Datum: middle of the idler's axle; x across, y rearward, z up.

- Anchors the front end of a gantry drive belt, and lets the belt be tightened.
- The idler's fork stands on a 1.9 mm casing sheet with its underside at z −25. Two M5 screws at x ±31.5, y −15 clamp it down through the sheet.
- An M5 x 40 screw, turned from the front, draws the fork forward along x 0, z 0. The fork's back is at y −32.
- A square frame tube runs along y. Its side face is at x 46.9, its top at z −25, and its corner radius is 6.4. On the machine's other side it lies at x −46.9.
- Belt pull: up to 950 N rearward at z 0.
- The casing sheet's front edge is at y −38. Ahead of it, above z −25, a cover's arch leaves x ±45, up to z 27.
- 300 a year, for both sides.

The pull acts 25 mm above the only solid structure, so I need a wall for the screw and a foot that passes the load to the frame tube. One folded piece of 4.76 mm S235 does both; it is laser-cut, bent and welded in.

The wall is 84 mm wide, to pass the arch, and rises to z 14. At the bend, 950 N x 27.4 mm on a section of 84 x 4.76 mm gives about 82 MPa, well under yield. Its hole is 5.5 mm, as the thread is in the fork.

The foot widens to 94.2 mm, so that its edge meets the tube's rounded corner, and a 69 mm fillet weld there takes the pull. It is the same on both sides of the middle, so one piece serves left and right. The fork's screws thread into the foot and clamp the casing between. The wall stands 29 mm ahead of the fork, which leaves room for take-up.

The part in CadQuery (millimetres):

```python
"""Y idler seat. Its foot reaches the long tube, and a fillet weld along it takes the belt's pull into the frame"""

import math
import cadquery as cq

SKIN = 1.9
PLATE = 4.76
CLEAR = {3: 3.4, 4: 4.5, 5: 5.5, 6: 6.6, 8: 9, 12: 12.5}  # ISO 273 medium, except the closer 12.5
HALF_W = 925
INNER = HALF_W - SKIN
SIDE_Z = 750
TUBE = 76.2
TUBE_R = 6.4
TOP_Z = SIDE_Z - SKIN
CROSS_HALF = INNER - TUBE
PAD_H = 12
RAIL_Z = TOP_Z + PAD_H
Y_GUIDE = dict(w=20, h=17.5, length=2680, screws=45, screw=5, bore=9.5, sunk=8.5, block=(44, 77.5, 30), holes=(32, 36), deep=6)
CARRIAGE_Z = RAIL_Z + Y_GUIDE["block"][2]
BELT_BACK, CORD_LINE = {3: 1.2, 5: 1.65}, {3: 0.38, 5: 0.57}
Y_PULLEY = dict(teeth=20, pitch=5, belt=25, bore=15, hub=28, pin=4)


def over_teeth(pulley):
    return pulley["teeth"] * pulley["pitch"] / math.pi - 2 * CORD_LINE[pulley["pitch"]]


BELT_X = 800
SHAFT_Z = CARRIAGE_Z - BELT_BACK[5] - over_teeth(Y_PULLEY) / 2
AXLE_H = SHAFT_Z - SIDE_Z
FORK_NOSE = 10
FORK_SCREWS = [(-31.5, -15), (31.5, -15)]
Y_SEAT_WALL = -61
Y_SEAT_HALF = CROSS_HALF + TUBE_R - math.sqrt(TUBE_R ** 2 - (TUBE_R - PLATE) ** 2) - BELT_X  # the foot's lower edge meets the long tube's corner

top, back, end = -AXLE_H - SKIN, Y_SEAT_WALL - PLATE, FORK_NOSE + 5
bottom = top - PLATE
foot_back = back + 2.5 * PLATE

# Folded sheet, with an inner bend radius of PLATE
seat = (
    cq.Workplane("YZ")
    .polyline([
        (back, 14), (back, bottom), (end, bottom),
        (end, top), (back + PLATE, top), (back + PLATE, 14),
    ])
    .close()
    .extrude(42, both=True)
    .edges(cq.selectors.NearestToPointSelector((0, back, bottom)))
    .fillet(2 * PLATE)
    .edges(cq.selectors.NearestToPointSelector((0, back + PLATE, top)))
    .fillet(PLATE)
)

# Wider foot
foot = cq.Workplane("XY", origin=(0, foot_back, bottom)).box(
    2 * Y_SEAT_HALF, end - foot_back, PLATE, centered=(True, False, False)
)
seat = seat.union(foot)

# Fork screws and the hole in the wall
seat = (
    seat.copyWorkplane(cq.Workplane("XY", origin=(0, 0, top)))
    .pushPoints(FORK_SCREWS)
    .hole(5, PLATE)
    .copyWorkplane(cq.Workplane("XZ", origin=(0, back, 0)))
    .pushPoints([(0, 0)])
    .hole(CLEAR[5], PLATE)
)

result = seat
```
